Two bolts, driven in opposite directions by one lever, hold a teleprinter's cover down on its base. Measured outward from the machine's centre line, the bolt's 4 mm drive pin moves from −5.3 mm (open) to +5.3 mm (locked), a fixed guide with an 8 mm neck, a 15 mm head and a groove 2.2 mm high stands at 180 mm, the cover's rail begins at 190.8 mm and the cover's wall is at 214.8 mm. The bolt must clear the rail when open; when locking it must push the rail's top down 0.6 mm to the level of its own underside, against sponge pads, and then hold 115 N of lift. The sliding faces are greased, the air is dry, and the yearly need is 2,400.

Reach comes first. The tip lies 194.2 mm from the drive pin's hole, so it stands at 199.5 mm when locked, 8.7 mm over the rail, and at 188.8 mm when open, 2 mm clear of it.

The outer end is a fork with a slot 8.3 mm wide, which slides on the guide's neck with 0.3 mm of play. The 1.9 mm thickness leaves the same play in the groove. Under the tip a ramp 4 mm long at 20° is 1.46 mm high, more than twice the 0.6 mm that the rail must go down.

The bolt is 32 mm wide, which leaves two prongs of 11.85 mm. The lift acts about 8 mm outside the guide's head: 115 x 8 / 14.3 = 64 MPa, low for S355.

The blank is laser cut with a 4.2 mm pivot hole. The ramp is ground, and the piece is tumbled and zinc plated.

The part in OpenSCAD (millimetres):

```openscad
// Lock bolt. The origin is the centre of the drive pin's hole, at the underside; x points outward, to the tip.

$fn = 96;

LINK_T = 1.9; // stays and lock, 14 gauge
PLAY = 0.1;
PIVOT_D = 4;
LOCK_ANGLE = 11;
LOCK_ARM = 28;
// the linkage between lever and rails
BOLT_W = 32;
BOLT_TIP = 199.5;
STUD_X = 180;
// under the bolts' tips, greased at assembly: they ride up on the rails and draw the cover down
RAMP_L = 4;
RAMP_ANGLE = 20;
STUD_D = 8;
BOLT_PLAY = 0.3;
THROW = LOCK_ARM * sin(LOCK_ANGLE);
BOLT_L = BOLT_TIP - THROW;
RAMP_H = RAMP_L * tan(RAMP_ANGLE);
eps = 0.01;

module slot(l, w) {
    hull()
        for (x = [-1, 1] * (l - w) / 2)
            translate([x, 0]) circle(d = w);
}

// Its forked end runs in the groove of the guide.
module bolt_blank() {
    slot_w = STUD_D + BOLT_PLAY;
    slot_l = 2 * (BOLT_L - (STUD_X - THROW - 0.5)) + slot_w;
    linear_extrude(LINK_T)
        difference() {
            offset(r = 2) offset(delta = -2)
                translate([-10, -BOLT_W / 2]) square([BOLT_L + 10, BOLT_W]);
            circle(PIVOT_D / 2 + PLAY);
            translate([BOLT_L, 0]) slot(slot_l, slot_w);
        }
}

module ramp() {
    rotate([90, 0, 0])
        linear_extrude(2 * BOLT_W, center = true)
            polygon([
                [BOLT_L - RAMP_L - eps / tan(RAMP_ANGLE), -eps],
                [BOLT_L + eps, -eps],
                [BOLT_L + eps, RAMP_H + eps * tan(RAMP_ANGLE)]
            ]);
}

module bolt() {
    difference() {
        bolt_blank();
        ramp();
    }
}

bolt();
```
